Our control cabinet has two hinged leaves side by side, and we need the inner frame that they close against. 20 a year.

Datum is the middle of the front; u is across, v up. The frame sits in a steel box 871 x 369 mm inside, 4.5 mm behind the front. The leaves are 324 mm high, reach u ±415 and meet at u 15. A foam seal, at least 15 mm wide, goes between them and your part. The catch is a strip on the back of the left leaf, 26 x 200 mm and 1.5 mm thick, centred on u 15 and v 0; it lies in a pocket of 30 x 204 mm in the foam. The hinge pins are at u ±407, and the hinge arms reach inward to u ±389. As a leaf opens, its edge swings back past your plane, out to u ±419. The lock's tongue, at v -8, reaches from u 56 to 22 and must grip behind your part. Gutters behind the hinges will close off anything open outside the seal. Fitters wire the cabinet from the front.

One flat sheet does it: 2.5 mm DC01, laser cut to fill the box, so that it can be welded all round and then powder coated.

Two large windows, 290 mm high, give the fitter access. Around them stay lands for the seal: 15 mm at the sides and 17 mm above and below, up to the leaves' edges. Between the windows a 50 mm bar stands centred on the joint at u 15. It carries the seal of both leaves, and the lock's tongue overlaps it by 18 mm. But the catch's pocket leaves only 10 mm of foam on each side, which misses your 15 mm. The bar must grow to 30 + 2 x 15 = 60 mm, still centred on the joint, and the lock must move 5 mm with the bar's edge, to u 61, so that its tongue still clears the bar when turned to open.

Outside the seal, a slot on each side from u 387 to 421 lets the hinge arms and the swinging edge of the leaf pass through. They open a way past the foam, which the gutters behind them close off. They are 330 mm high, a little more than the leaves.

The model, in build123d:

```python
"""Door stop. x is u, y is v and z points to the front; z = 0 is the sheet's back, 7 mm behind the datum."""

from functools import cache
from build123d import *

CABINET = (876, 374)
CABINET_T = 2.5
OPENING, DOOR_GAP, DOOR_SEAM, DOOR_LAP, MULLION = (836, 330), 3, 15, 20, 50
DOOR_EDGE = OPENING[0] / 2 - DOOR_GAP
HINGE_SET = 8
HINGE_ROOM = 20
GASKET_W = 15


def span(x0, x1, y0, y1, mode=Mode.ADD):
    """A rectangle in the open sketch, by its edges."""
    Polygon((x0, y0), (x1, y0), (x1, y1), (x0, y1), align=None, mode=mode)


CABINET_INNER = (CABINET[0] - 2 * CABINET_T, CABINET[1] - 2 * CABINET_T)
HINGE_U = DOOR_EDGE - HINGE_SET
SEAL_U = HINGE_U - HINGE_ROOM


def sealed_openings():
    """The windows behind the two leaves, in the open sketch."""
    u, v = SEAL_U - GASKET_W, OPENING[1] / 2 - DOOR_LAP
    span(-u, DOOR_SEAM - MULLION / 2, -v, v, Mode.SUBTRACT)
    span(DOOR_SEAM + MULLION / 2, u, -v, v, Mode.SUBTRACT)


@cache
def make_door_stop():
    with BuildPart() as stop:
        with BuildSketch():
            RectangleRounded(*CABINET_INNER, 3)
            sealed_openings()
            heel = OPENING[0] / 2 + DOOR_GAP
            for u0, u1 in ((-heel, -SEAL_U), (SEAL_U, heel)):
                span(u0, u1, -OPENING[1] / 2, OPENING[1] / 2, Mode.SUBTRACT)  # each leaf's heel swings in here
        extrude(amount=CABINET_T)
    return stop.part


result = make_door_stop()
```
